Under a quadcopter's nose this part hangs from four rubber dampers, holds the camera head's pan motor and shelters its control board; heights run from the motor's mounting face. The motor, 35 mm across and 18 long, hangs below on four M2.5 screws on a 19 mm circle, with leads through its middle, and under it turns a yoke whose peg, 3.5 mm wide at radius 17.9 to 21.3 and pointing aft at rest, reaches up to -14.5 and must pass 170° each way but not 175°. The dampers snap into 6 mm holes in a 2 mm floor on a 44 mm square, and a bracket passes at +14; the eight-sided board (50 mm across, 47 diagonally) lies chips down at +7 on M2 screws at (14, -14) and (-14, 14), its cable from the rear, under a lid 1.7 mm larger all round, down to +6.2. It hangs 0.31 kg, meets 15 g in landings, and flies in drizzle.

Tray, drum and stop come out in one piece when sintered in PA12. It is printed with the drum upright, so that the drum is round.

The tray is 60 mm square with a 2 mm floor for the dampers. With about 0.06 kg for housing and board, a landing puts 0.37 kg x 147 m/s² = 54 N on them, about 14 N each. Water in the tray leaves by four 3 mm holes. A curb round the middle stands 1 mm above the floor, inside the lid's skirt, and keeps the water from the board. The rear wall is cut away over 18 mm for the cable.

Below, a drum 47 mm across with 1.6 mm walls surrounds the motor. The motor sits in a shallow pilot on a 2 mm bulkhead with a 13 mm hole for the leads. Two posts on the bulkhead take M2 inserts for the board.

A 2 mm rib inside the drum, on the nose side, meets the yoke's peg at 171°.

The part in CadQuery (millimetres):

```python
"""Pan housing. About the pan motor's mounting face: a drum round the motor, under a tray for the gimbal board."""

import math
import cadquery as cq

CLEAR = {2: 2.4, 2.5: 2.9, 3: 3.4, 4: 4.5}  # clearance holes
INSERT_L = 4
PLAY = 0.5  # on the diameter of whatever fits a sintered piece
WALL = 1.6
GIMBAL_BOARD_Z = 7
GIMBAL_HOLES = [(14, 14), (-14, -14)]
BRACKET_CORNER = 6
DAMPERS = 44
DAMPER_HOLE = 6
TRAY, TRAY_FLOOR, TRAY_TOP, TRAY_WALL, DRUM_D = 60, (4, 6), 10.5, 1.4, 47  # heights above the pan motor's mounting face
CURB = 1.3
TRAY_DRAINS = (53, 27)
BULKHEAD, BULKHEAD_WAY = 2, 13
STOP_R = 18.3
STOP_RIB = 2
LARGE_MOTOR = (35, 18, 19, 2.5, 7, 10, 15)


def grid(dx, dy, x=0, y=0):
    return [(x + i * dx / 2, y + j * dy / 2) for i in (1, -1) for j in (1, -1)]


def polar(radius, angle):
    return radius * math.cos(math.radians(angle)), radius * math.sin(math.radians(angle))


def bolt_circle(d):
    return [polar(d / 2, 45 + 90 * k) for k in range(4)]


def rods(d, z0, z1, at=((0, 0),)):
    """Upright cylinders from z0 to z1."""
    return cq.Workplane("XY", origin=(0, 0, z0)).pushPoints(list(at)).circle(d / 2).extrude(z1 - z0)


def block(xs, ys, zs):
    return cq.Workplane("XY", origin=(xs[0], ys[0], zs[0])).box(
        xs[1] - xs[0], ys[1] - ys[0], zs[1] - zs[0], centered=False
    )


def tray(inset, z0, z1):
    """The tray's outline, moved inwards by inset, from z0 to z1."""
    width = TRAY - 2 * inset
    return (
        cq.Workplane("XY", origin=(0, 0, z0))
        .rect(width, width)
        .extrude(z1 - z0)
        .edges("|Z")
        .chamfer(BRACKET_CORNER - inset * (2 - math.sqrt(2)))
        .edges("|Z")
        .fillet(3 - inset)
    )


LID_SCREWS = [(x, -y) for x, y in GIMBAL_HOLES]

_, height, circle, thread, *_ = LARGE_MOTOR
housing = (
    tray(0, TRAY_FLOOR[0], TRAY_TOP)
    .faces("<Z")
    .edges()
    .chamfer(0.8)
    .cut(tray(TRAY_WALL, TRAY_FLOOR[1], TRAY_TOP + 1))
    .union(rods(DRUM_D, 0.5 - height, TRAY_FLOOR[0]))
    .union(rods(DRUM_D - 2 * WALL + 2 * CURB, TRAY_FLOOR[0], GIMBAL_BOARD_Z))
    .cut(rods(DRUM_D - 2 * WALL, BULKHEAD, GIMBAL_BOARD_Z))
    .cut(rods(DRUM_D - 2 * WALL, -height, -1))
    .union(block((STOP_R, DRUM_D / 2 - 1), (-STOP_RIB / 2, STOP_RIB / 2), (0.5 - height, -1)))
    .cut(rods(LARGE_MOTOR[0] + PLAY, -1, 0))  # pilot for the motor
    .cut(rods(BULKHEAD_WAY, 0, BULKHEAD))
    .cut(rods(CLEAR[thread], 0, BULKHEAD, bolt_circle(circle)))
    .union(rods(6.5, BULKHEAD, GIMBAL_BOARD_Z, LID_SCREWS))
    .cut(rods(3, GIMBAL_BOARD_Z - INSERT_L - 1.5, GIMBAL_BOARD_Z, LID_SCREWS))
    .cut(rods(3, TRAY_FLOOR[0], TRAY_FLOOR[1], grid(*TRAY_DRAINS)))
    .cut(rods(DAMPER_HOLE, TRAY_FLOOR[0], TRAY_FLOOR[1], grid(DAMPERS, DAMPERS)))
    .cut(block((-TRAY / 2 - 1, -TRAY / 2 + 2), (-9, 9), (TRAY_FLOOR[1] + 0.5, TRAY_TOP)))  # cable way
)

result = housing
```
